Under a folding quadcopter, this cover closes the body, traps the rear arms and houses the cameras' parts (x aft, z up from the floor, in mm). It meets the frame along a seam from (x 2, z 33.7) to (18, 17.4), with 1.7 mm screws at (−24, ±14.5) and up through the middle of both rear hinges; rear arm rings, bored 4.3, turn at (43.5, ±25.7) with undersides at z 11.5, from 64° to 174° off aft, click into place at both ends and lift with 0.71 N at 74 mm; a latched battery with a 1 mm key rib at y −12 slides in above at z 17.55. Inside go a downward camera, 8 × 8, at x −19.5, a 32 × 22 video board at (10, 0, 11.6), and at (x −45.5, z 21.4) the axis of a tilting camera with a servo 8.2 wide from y 8.9 to 24.7 and a 3 mm trunnion opposite; tail screws at (55.9, ±13) need access, and 100,000 are made yearly.

One ABS moulding replaces a tub, two hinge plates and the camera's mounts. The tub's wall is 1.2 mm, and the hinge plates are 1.6 mm because the arms lever on them. Each plate carries a 4.1 mm spigot for the arm's ring and two slots for its click. Ribbed walls stop the open arms.

Two rails end at z 17.4, which leaves the battery 0.15 mm. Its latch hooks behind the rear wall, where a notch lets its key rib pass.

Cheeks beside the nose hold the servo on the right and the trunnion on the left, in slots open at the top, so that the camera drops in as a unit. The lower camera sits in a walled pocket, its lens 1.4 mm behind a rim that stands 5.7 mm above the floor.

Sixteen slots under the video board let heat out, and two 3.8 mm holes admit the driver for the tail screws.

CAD program (build123d, mm):

```python
"""Belly cover."""

import functools
import math
from build123d import *

WALL, THIN, DRAFT, RIB_DRAFT, SHUT_OFF = 1.2, 1.0, 1.0, 0.6, 3.0
SHELL_CLEAR = 2.0
SHELL_BORE = 3.6
SMALL_PILOT = 1.1
SMALL_BOSS = 3.0
SEAT_D = 5.6
BELLY_Z = 6.5
LOW_RIM_Z = 17.4
DECK_Z = 33.7
RIM_Z = 34.9
WING_Z, WING_T = 9.8, 1.6  # underside and thickness of the rear hinge plates
SIDE_SEAM = ((2, DECK_Z), (18, LOW_RIM_Z))  # x, z of the slanted seam between chassis and belly
ARM_W = 10.5
FRONT_HINGE, FRONT_Z, FRONT_OPEN, FRONT_FOLDED = (-14.3, 25.7), 35, 120, 4.5
REAR_HINGE, REAR_Z, REAR_OPEN, REAR_FOLDED = (43.5, 25.7), 11.5, 64, 174
POST_D = 4.1
SPIGOT_H = 2.8
DETENT_AT, DETENT_L, DETENT_TIP, DETENT_H, DETENT_FLANK, DETENT_PRELOAD = 4.8, 2.4, 0.9, 1.2, 50, 0.6
TAIL_SCREWS = (55.9, 13)
HAUNCH = [(23.5, 19, 0), (42, 33, 3), (53, 32.6, 4), (62.8, 23.2, 2), (62.8, 19, 0)]
BELLY = [(-37.4, 20.7, 5), (63.8, 20.7, 2), (63.8, 9, 1.5), (56.5, 7, 0)]
BELLY_FLOOR, CHINE_Z = [(-34, 16.6, 4), (61.6, 16.6, 1.6), (61.8, 11, 1.5), (53, 9, 0)], 12
BELLY_SCREWS, BELLY_SEAT_Z = (-24, 14.5), 19
RAIL_Y, RAIL_X, RAIL_RAMP = 14.2, (-13, 50), 5  # the battery runs on these
ACCESS_D = 3.8
BELLY_VENTS = (10, 4, 4, 5.6, 4.5, 4, 1.4)  # x, columns, rows, their pitches, slot length and width
TILT_AT = (-45.5, 21.4)
SENSOR_W = 8
TRUNNION_D = 3
RIBBON_W = 6
SERVO_W = 8.2
SERVO_Y = (8.9, 24.7)
SERVO_BOSS_D = 7.2
CHEEK = [(-51.2, 7.3, 1), (-51.2, 26.3, 1.6), (-39.8, 26.3, 1.6), (-32, 15.5, 0), (-32, 7.3, 0)]  # the belly's cheeks beside the pod; the right one holds the servo
FLOW_X, FLOW_LIFT, WINDOW_D, WINDOW_RIM, POCKET_PLAY = -19.5, 1.8, 6.8, 0.8, 0.15  # the lower lens lies 1.4 behind its rim, and that 5.7 above the floor
WIFI_X = 10
WIFI_Z = 11.6
WIFI_SCREWS = [(-13, 8), (13, -8)]
KEY_Y = -12
KEY_H = 1
HALF = ARM_W / 2
PLATE_PLAY = FRONT_Z - RIM_Z
FLOOR_Z = BELLY_Z + WALL
FLOW_Z, CHEEK_FLOOR = FLOOR_Z + FLOW_LIFT, TILT_AT[1] - SERVO_W / 2
CUT = Mode.SUBTRACT


def tan(angle):
    return math.tan(math.radians(angle))


def polar(radius, angle, about=(0, 0)):
    return about[0] + radius * math.cos(math.radians(angle)), about[1] + radius * math.sin(math.radians(angle))


def pair(point):
    """A place on the right side and its twin on the left."""
    return [(point[0], point[1]), (point[0], -point[1])]


def flip(corners, side):
    return [(x, side * y, *rest) for x, y, *rest in corners]


def both(half):
    """The whole outline from its right half."""
    return [*half, *flip([c for c in half if c[1]], -1)[::-1]]


def oblong(x, y, length, width, radius=0):
    return [(x + i * length / 2, y + j * width / 2, radius) for i, j in ((-1, -1), (1, -1), (1, 1), (-1, 1))]


def contour(corners, z=0, inset=0):
    """The lines and arcs round corners (x, y, radius) at height z, drawn in by inset."""
    points = [Vector(c[0], c[1], z) for c in corners]
    hand = math.copysign(1, sum(a.cross(b).Z for a, b in zip(points, points[1:] + points[:1])))
    turns = []
    for k, p in enumerate(points):
        a, b = (p - points[k - 1]).normalized(), (points[(k + 1) % len(points)] - p).normalized()
        bend = math.atan2(a.cross(b).Z, a.dot(b))
        if abs(bend) < 1e-6:
            continue
        p += Vector(-a.Y - b.Y, a.X + b.X) * (hand * inset / (1 + a.dot(b)))
        radius = corners[k][2] if len(corners[k]) > 2 else 0
        radius = radius and max(radius - math.copysign(1, bend) * hand * inset, 0.3)
        run = radius * abs(math.tan(bend / 2))
        turns.append((p - a * run, p + (b - a).normalized() * radius * (1 / math.cos(bend / 2) - 1), p + b * run, radius))
    edges = []
    for (start, middle, end, radius), after in zip(turns, turns[1:] + turns[:1]):
        edges += [Edge.make_three_point_arc(start, middle, end)] if radius else []
        edges.append(Edge.make_line(end, after[0]))
    return edges


def plan(corners, z=0, inset=0):
    return Face(Wire(contour(corners, z, inset)))


def ruled(*levels):
    """A straight loft through contours, edge to edge; its flat and conical faces stay true planes and cones."""
    faces = [Face(Wire(levels[0])), Face(Wire(levels[-1]))]
    for a, b in (edges for low, high in zip(levels, levels[1:]) for edges in zip(low, high)):
        if a.geom_type == GeomType.LINE and (a % 0).cross(b % 0).length < 1e-7:
            faces.append(Face(Wire.make_polygon([a @ 0, a @ 1, b @ 1, b @ 0])))
        elif a.geom_type == GeomType.CIRCLE and (a.arc_center - b.arc_center).cross(a.normal()).length < 1e-7 and (a % 0 - b % 0).length < 1e-7:
            faces.append(Face.revolve(Edge.make_line(a @ 0, b @ 0), math.degrees(a.length / a.radius), Axis(a.arc_center, (a % 0).cross(a % 0.5))))
        else:
            faces.append(Face.make_surface_from_curves(a, b))
    return Solid(Shell(faces))


def block(corners, z0, z1, draft=0, inset=0):
    """An outline raised from z0 to z1; it narrows by the draft on the way."""
    return ruled(contour(corners, z0, inset), contour(corners, z1, inset + abs(z1 - z0) * tan(draft)))


def rib(x, y, length, width, tip, root):
    """A rib with these sizes at its tip, thicker toward its root."""
    return block(oblong(x, y, length, width), tip, root, -RIB_DRAFT)


def peg(d, z0, z1, draft=0):
    """A round peg, d across at z0; it narrows by the draft toward z1."""
    place, height = Plane((0, 0, z0), (1, 0, 0), (0, 0, math.copysign(1, z1 - z0))), abs(z1 - z0)
    return Solid.make_cone(d / 2, d / 2 - height * tan(draft), height, place) if draft else Solid.make_cylinder(d / 2, height, place)


def across(profile, y0, y1):
    """A side profile (x, z, radius) drawn out from y0 to y1."""
    return Solid.extrude(Plane.XZ.offset(-y0) * plan(profile), (0, y1 - y0, 0))


def swing(hinge, side, angles, half_width):
    """The ground that an arm's root sweeps; its two flanks are the stops."""
    low, high = sorted(angles)
    flank = lambda angle, way, run: polar(half_width, angle + 90 * way, polar(run, angle, hinge))
    return flip([flank(low, -1, 0), flank(low, -1, 19), polar(30, (low + high) / 2, hinge), flank(high, 1, 19), flank(high, 1, 0), polar(half_width, (low + high) / 2 + 180, hinge)], side)


def rear_slot(side):
    return block(swing(REAR_HINGE, side, (REAR_OPEN, REAR_FOLDED), HALF + 0.03), WING_Z + WING_T, LOW_RIM_Z + 1, -SHUT_OFF)


def detent_slots(hinge, opened, folded, z, plate):
    """The slots through the hinge plates, z at their top, into which an arm's ridge clicks; the open arm's runs out at the plate's edge."""
    mouth, throat, start = DETENT_TIP + 2 * (DETENT_H - PLATE_PLAY - DETENT_PRELOAD) * tan(DETENT_FLANK), DETENT_TIP + 0.2, DETENT_AT - DETENT_L / 2 - 0.3
    levels = ((mouth, z), (throat, z - (mouth - throat) / 2 / tan(DETENT_FLANK)), (throat - 0.06, z - plate))
    slot = lambda length: ruled(*[contour(oblong(start + length / 2, 0, length, width, 0.5), level) for width, level in levels])
    return [Location((hinge[0], side * hinge[1]), side * angle) * slot(length) for angle, length in ((opened, 6), (folded, DETENT_L + 0.6)) for side in (1, -1)]


def jamb(hand, tip, root):
    """The rib along an open arm's flank that is its stop."""
    return rib(7.5, hand * (HALF + THIN / 2), 9, WALL + 0.2, tip, root)


def side_seam(up):
    """All that lies above (up = 1) or below (-1) the seam between chassis and belly."""
    return across([(-100, DECK_Z), *SIDE_SEAM, (100, LOW_RIM_Z), (100, 20 + 50 * up), (-100, 20 + 50 * up)], -60, 60)


def haunch_outline(side, inset):
    """A room reaches on through the body's wall."""
    (x0, y0, _), (x1, y1, _), reach = HAUNCH[0], HAUNCH[1], 1.6 * inset
    return flip([(x0 - reach * (x1 - x0) / (y1 - y0), y0 - reach, 0), *HAUNCH[1:-1], (HAUNCH[-1][0], HAUNCH[-1][1] - reach, 0)], side)


def cheek_slots():
    """The slots in the cheeks' inner walls, with round floors: for the servo's boss on the right, for the pod's trunnion on the left."""
    (x, z), slots = TILT_AT, []
    for side, d in ((1, SERVO_BOSS_D), (-1, TRUNNION_D)):
        y, flare = (side * (CHEEK[0][1] - 1), side * (CHEEK[0][1] + WALL + 0.4)), (DECK_Z + 1 - z) * tan(SHUT_OFF)
        half = d / 2 + POCKET_PLAY
        slots.append(across([(x - half, z - half, half - 0.3), (x + half, z - half, half - 0.3), (x + half + flare, DECK_Z + 1), (x - half - flare, DECK_Z + 1)], *y))
    return slots


@functools.cache
def tub(inset=0):
    """The belly's outer body with its two hinge plates and two cheeks, or the room that lies inset within it."""
    top = DECK_Z + (inset > 0)
    with BuildPart() as body:
        add(ruled(contour(both(BELLY), top, inset), contour(both(BELLY), CHINE_Z + 0.4 * inset, inset + (top - CHINE_Z) * tan(0.7)), contour(both(BELLY_FLOOR), BELLY_Z + inset, 0.5 * inset)))
        for side in (1, -1):
            add(block(haunch_outline(side, inset + 1), LOW_RIM_Z + (inset > 0), WING_Z + inset * WING_T / WALL, 2, inset + 0.2))
            add(block(flip(CHEEK, side), top, CHEEK_FLOOR - WALL + inset, RIB_DRAFT, inset))
    return body.part


def camera_door():
    return block(oblong(BELLY[0][0], 0, 4, RIBBON_W + 1), TILT_AT[1] - 1, DECK_Z + 1, -SHUT_OFF)


def key_way():
    return block(oblong(BELLY[1][0], KEY_Y, 6, THIN + 2.4), LOW_RIM_Z - KEY_H - 0.2, LOW_RIM_Z + 1, -SHUT_OFF)


CORNERS = {  # hinge, side, underside, open and folded angle, hand, the hub's heading and each blade's swing as they stand
    "front right": (FRONT_HINGE, 1, FRONT_Z, FRONT_OPEN, FRONT_FOLDED, 1, 23, (3, 16)),
    "front left": (FRONT_HINGE, -1, FRONT_Z, FRONT_OPEN, FRONT_FOLDED, -1, 100, (67, 3)),
    "rear right": (REAR_HINGE, 1, REAR_Z, REAR_OPEN, REAR_FOLDED, -1, 20, (-75, 71)),
    "rear left": (REAR_HINGE, -1, REAR_Z, REAR_OPEN, REAR_FOLDED, 1, 130, (101, 3))}
ARMS = [Location((hinge[0], side * hinge[1], z), (0, 0, side * angle)) for hinge, side, z, angle, *_ in CORNERS.values()]
HANDS = [corner[5] for corner in CORNERS.values()]

plate = WING_Z + WING_T
with BuildPart() as rails:
    add([rib(sum(RAIL_X) / 2, side * RAIL_Y, RAIL_X[1] - RAIL_X[0], THIN, LOW_RIM_Z, BELLY_Z) for side in (1, -1)])
    add(across([(RAIL_X[1] - RAIL_RAMP - 1, LOW_RIM_Z + 0.3), (RAIL_X[1] + 1, LOW_RIM_Z + 0.3), (RAIL_X[1] + 1, LOW_RIM_Z - 1.8)], -20, 20), mode=CUT)
with BuildPart() as room:
    add(tub(WALL))
    with Locations(*pair(BELLY_SCREWS)):
        add(peg(SEAT_D + 0.2, BELLY_SEAT_Z + WALL, BELLY_Z, -RIB_DRAFT), mode=CUT)
    add(rails.part, mode=CUT)
    add([place * jamb(hand, LOW_RIM_Z - REAR_Z, WING_Z - REAR_Z) for place, hand in zip(ARMS[2:], HANDS[2:])], mode=CUT)
    add(rib(TILT_AT[0] + SERVO_W / 2 + POCKET_PLAY + THIN / 2, sum(SERVO_Y) / 2, THIN, SERVO_Y[1] - SERVO_Y[0] + 2, CHEEK_FLOOR + 4, CHEEK_FLOOR - 1), mode=CUT)  # backs the servo
    pocket = oblong(FLOW_X, 0, SENSOR_W + 2 * POCKET_PLAY, SENSOR_W + 2 * POCKET_PLAY)
    add(block(pocket, FLOW_Z + 3, BELLY_Z, -DRAFT, -THIN), mode=CUT)
    add(block(pocket, FLOW_Z, FLOW_Z + 4, -RIB_DRAFT))
    with Locations(*[(WIFI_X + x, side * y) for x, y in WIFI_SCREWS for side in (1, -1)]):
        add(peg(SMALL_BOSS, WIFI_Z, BELLY_Z, -DRAFT), mode=CUT)
with BuildPart() as belly:
    add(tub())
    with Locations((FLOW_X, 0)):
        add(peg(WINDOW_D + 3.4, BELLY_Z, BELLY_Z - WINDOW_RIM, 20))
    add(room.part, mode=CUT)
    add([side_seam(1), rear_slot(1), rear_slot(-1), camera_door(), *cheek_slots(), key_way()], mode=CUT)
    with Locations(*pair(REAR_HINGE)):
        add(peg(POST_D, plate, plate + SPIGOT_H, RIB_DRAFT))
        add(peg(SHELL_CLEAR, WING_Z, plate + SPIGOT_H), mode=CUT)
    add(detent_slots(REAR_HINGE, REAR_OPEN, REAR_FOLDED, plate, WING_T), mode=CUT)
    with Locations(*pair(TAIL_SCREWS)):
        add(peg(ACCESS_D, BELLY_Z, FLOOR_Z), mode=CUT)
    with Locations(*pair(BELLY_SCREWS)):
        add([peg(SHELL_BORE + 0.2, BELLY_SEAT_Z, BELLY_Z - 1, -RIB_DRAFT), peg(SHELL_CLEAR, BELLY_Z, BELLY_SEAT_Z + WALL)], mode=CUT)
    with Locations(*[(WIFI_X + x, y) for x, y in WIFI_SCREWS]):
        add(peg(SMALL_PILOT, WIFI_Z, FLOOR_Z), mode=CUT)
    with Locations((FLOW_X, 0)):
        add(peg(WINDOW_D, FLOW_Z, 0, -SHUT_OFF), mode=CUT)
    x, columns, rows, along, beside, length, width = BELLY_VENTS
    with BuildSketch(Plane.XY.offset(BELLY_Z)):
        with Locations((x, 0)), GridLocations(along, beside, columns, rows):
            SlotOverall(length, width)
    extrude(amount=WALL, mode=CUT)

result = belly.part
```
